The top board of a wooden coffee-mill box carries an iron bowl and lets the grounds fall through. Positions are from its middle.

- Below: side walls 14 mm thick, centres 54.5 mm left and right. Each takes two 1.8 × 35 nails, 31 mm in front of and behind the middle.
- Above: the bowl's flat foot, about 86 mm across, with tapped M5 holes 38.5 mm in front and behind. Its screws come from below, with 15 mm washers.
- A steel grinding ring, 56 mm across, hangs 13 mm below the foot. The board should shield it to its lower edge.
- The air goes from dry to steamy. The wood may change by up to 2% across the grain and must not split or grip the ring.
- Stay within 180 mm square.
- We build 20,000 a year.

The ring hangs 13 mm below the foot, so the board is 13 mm thick and ends flush with it. It is cherry, 158 mm square, with the grain from left to right. Shrinkage then runs from front to back, along the line of the two M5 screws.

Over the 77 mm between them, 2% is 1.5 mm. Holes of 6.6 mm round 5 mm screws allow 1.6 mm, and the 15 mm washers still cover them. The outlet is 58 mm, 1 mm clear of the ring all round. It can lose 1.2 mm in width without gripping it.

The four nail holes are 1.4 mm, under the nail's 1.8 mm, so the nails hold and don't split the board. Edges are rounded, 4 mm above and 3 mm below. The board is sawn, routed, drilled and varnished.

The part in CadQuery (millimetres):

```python
"""Top."""

import cadquery as cq

BOARD, BOARD_T = 158, 13
TOP_ROUND, UNDER_ROUND = 4, 3
BOX, WALL_T = 123, 14
WALL_AT = (BOX - WALL_T) / 2
FIX_Y = 31  # nails, each side of the middle
FIXINGS = [(x, y) for x in (-WALL_AT, WALL_AT) for y in (-FIX_Y, FIX_Y)]
NAIL_PILOT = 1.4
OUTLET_D = 58
BOLT_AT = 38.5
BOLT_CLEAR = 6.6  # leaves the top room to shrink and swell
BOLTS = [(0, -BOLT_AT), (0, BOLT_AT)]


def moulded_board():
    return (
        cq.Workplane("XY")
        .box(BOARD, BOARD, BOARD_T, centered=(True, True, False))
        .edges(">Z")
        .fillet(TOP_ROUND)
        .edges("<Z")
        .fillet(UNDER_ROUND)
    )


top = (
    moulded_board()
    .faces(">Z")
    .workplane(origin=(0, 0, BOARD_T))
    .hole(OUTLET_D)
    .pushPoints(BOLTS)
    .hole(BOLT_CLEAR)
    .pushPoints(FIXINGS)
    .hole(NAIL_PILOT)
)

result = top
```
